- Two of these props hold up the back of an equipment cabinet on a wheeled walking frame; 200 are needed a year.
- Foot: welded on a horizontal round tube of 35 mm diameter that runs fore and aft, its axis 167.5 mm above the floor. That tube has a 4 mm vent hole in its top, in line with the prop.
- Head: welded under a square tube 35 mm wide, which also runs fore and aft. Its underside is 842 mm above the floor and closes the prop's top.
- Load on each: about 100 N of cabinet, and 500 N when an attendant leans on it. A patient lift hung from the same shelf can also pull upward with 480 N.
- Dry indoor rooms, wiped down often. Low mass matters, as the frame is pushed by hand.

At 600 N, strength hardly matters here. A 35 mm tube with a 1.2 mm wall, 667 mm long, stands some 40 kN before it yields or buckles. The diameter follows the neighbours: 35 mm matches the width of the square tube above and the round tube below, so the welds run flush. The mass can only be saved in the wall, and 1.2 mm of S355 can still be TIG welded by hand.

The tube is sawn square at the top, where it meets a flat face. The foot is coped to a 35 mm saddle. I end the cope 8 mm above the lower tube's axis, so that its flanks finish blunt; carried further down they would become feather edges that burn away. The prop needs no vent of its own, because its open foot stands over the hole in the lower tube. It is powder coated with the welded frame.

The part in CadQuery (millimetres):

```python
"""Rear upright. Z = 0 is the lower tube's axis, 167.5 above the floor; that tube runs along Y."""

import cadquery as cq

TUBE_D = 35
PROP_WALL = 1.2
COPE_BACK = 8
WELD_GAP = 0.1
RAIL_Z = 167.5
SHELF_Z = 842


def cope():
    """A fishmouth for the frame tube."""
    return cq.Workplane("XZ").center(0, WELD_GAP).circle(TUBE_D / 2).extrude(TUBE_D, both=True)


result = (
    cq.Workplane("XY")
    .workplane(offset=COPE_BACK)
    .circle(TUBE_D / 2)
    .circle(TUBE_D / 2 - PROP_WALL)
    .extrude(SHELF_Z - RAIL_Z - COPE_BACK)
    .cut(cope())
)
```
